Between shoulder and elbow the red robot has a flat grey link, made as two halves that meet on the arm's middle plane. This is the front half. Datum: the elbow's axis, square to that plane; x points outward, y up.

At the elbow a 7 mm journal passes through, with two 7 x 1.5 O-rings side by side in a 9.3 mm seat; the forearm's fork is 11.2 wide and turns through 90°. At the other end the link is fixed between two shoulder covers. They bear on it 5.4 mm either side of the middle plane, each with a 3 mm peg at (-24, 5), 1.5 mm long. The shoulder's hinge is at (-37, 8), and a part turns round it within 7.8 mm.

A fist 82 mm beyond the elbow can be knocked square to the plane with 15 N. The finish is gunmetal. We need 120,000 a year.

The covers and the fork set the thickness: 5.4 mm for this half, with 0.2 mm a side free in the fork. A solid bar that thick would sink as it cools, so it is a hollow ABS shell with a 1.6 mm wall.

With both halves cemented, the weakest place is at the eye, where 4.8 mm of width is left beside the bore, 10.8 mm thick. A 15 N knock 82 mm away bends it with 1.2 N m, over a section modulus of 93 mm³: 13 MPa.

The elbow end is rounded close round the eye, so it can turn in the fork. The eye's boss is trimmed flush with the link's drafted lower edge, which passes 5.8 mm from the elbow's axis. Left round, at a radius of 5.9 mm, the boss would stand up to 0.2 mm out of that edge and, as it widens away from the middle plane, make a 0.05 mm undercut. The trim leaves 1.1 mm of wall between the ring chamber and that edge. The eye's 7.5 mm bore opens into half of the ring chamber at the middle plane, where the other half closes it over the rings. The inner end stops 8.6 mm short of the shoulder hinge. A 3.1 mm hole takes the cover's peg. One peg places the other half, which can still turn on it, so a 7 mm pin through the rings lines up the two eyes while the cement sets. It is sprayed after moulding, with the joining faces masked.

The model, in CadQuery:

```python
"""Red upper arm front. x runs from the robot's middle and y from the shoulder's height, so the elbow's axis is at (102, -7); z = 0 is the arm's middle plane."""

from math import copysign, cos, radians, tan
import cadquery as cq

wall = 1.6
draft = 1  # degrees, on outer faces
rib_draft = 0.6  # degrees, on ribs, bosses and bores
boss_d = 4.8
peg_d = 2.4
ring_room = 1.15
ring_pitch = 1.9
journal_r = 3.5
ring_seat_r = journal_r + ring_room
eye_r = 6.2
elbow_at = (102, -7)
link_t = 5.4


def corners(outline):
    """Each corner, counter-clockwise, with the directions into and out of it and its radius."""
    at = [cq.Vector(*p[:2]) for p in outline]
    return [(p, (p - at[i - 1]).normalized(), (at[(i + 1) % len(at)] - p).normalized(), sum(outline[i][2:])) for i, p in enumerate(at)]


def inset(outline, by):
    moved = []
    for p, a, b, r in corners(outline):
        q = p + cq.Vector(-a.y - b.y, a.x + b.x) * (by / (1 + a.dot(b)))
        moved.append((q.x, q.y, r and max(r - by * copysign(1, a.cross(b).z), 0.15)))
    return moved


def contour(outline, z=0):
    ends = []
    for p, a, b, r in corners(outline):
        half = a.getAngle(b) / 2
        reach = r * tan(half)
        points = (p - a * reach, p + (b - a).normalized() * (r / cos(half) - r), p + b * reach) if r else (p,)
        ends.append([(q.x, q.y) for q in points])
    path = cq.Workplane("XY", origin=(0, 0, z)).moveTo(*ends[-1][-1])
    for start, *arc in ends:
        path = path.lineTo(*start)
        if arc:
            path = path.threePointArc(*arc)
    return path.close().val()


def pad(outline, z0, z1, bevel=0):
    """An extrusion from z0 up to z1 that leans in by its draft; its far edge is bevelled in by bevel."""
    lean = tan(radians(draft)) * (z1 - z0 - bevel)
    levels = [(0, z0), (lean, z1 - bevel)]
    levels += [(lean + bevel, z1)] if bevel else []
    return cq.Workplane(obj=cq.Solid.makeLoft([contour(inset(outline, by), z) for by, z in levels], True))


def turned(profile, at):
    """A revolve of the outline (radius, height) about the upright axis at a place."""
    return cq.Workplane("XZ").polyline(profile).close().revolve(360, (0, 0), (0, 1)).translate((*at, 0))


def post(d, z0, z1, at, lean=rib_draft):
    """A round boss or core pin of diameter d at z0, slimmer toward z1."""
    r1 = d / 2 - abs(z1 - z0) * tan(radians(lean))
    return turned([(0, z0), (d / 2, z0), (r1, z1), (0, z1)], at)


def eye_bore(half, rings=2):
    """The bore of a link's eye, with the chamber for its friction rings."""
    r, room = journal_r + 0.2, rings * ring_pitch / 2
    return [(0, -half), (r + 0.15, -half), (r + 0.05, -room), (ring_seat_r, -room), (ring_seat_r, room), (r + 0.05, room), (r + 0.15, half), (0, half)]


red_upper = [(73.6, -10.8, 1), (108.4, -13.3, 6), (108.4, -0.6, 6), (96, -0.2), (82, 3.6), (73.6, 3.6, 1)]
upper_arm_peg = (78, -2)
dowel_at = (89, -5.5)

# hollow link with its eye
half = pad(red_upper, 0, link_t, 0.7).cut(pad(inset(red_upper, wall), 0, link_t - wall))
boss = post(2 * eye_r - 0.6, 0, link_t - 1, elbow_at, -rib_draft)
half = half.union(boss.intersect(pad(inset(red_upper, wall / 2), 0, link_t)))  # it ends within the wall, so the drafted edge has no undercut
half = half.cut(turned(eye_bore(link_t + 1), elbow_at))

# dowel peg on its boss
half = half.union(post(boss_d - 0.4, 0, link_t - 1.2, dowel_at, -rib_draft))
half = half.union(turned([(0, 0), (peg_d / 2, 0), (peg_d / 2, -1.4), (peg_d / 2 - 0.3, -1.8), (0, -1.8)], dowel_at))

half = half.cut(post(3.1, link_t, link_t - wall, upper_arm_peg))

result = half
```
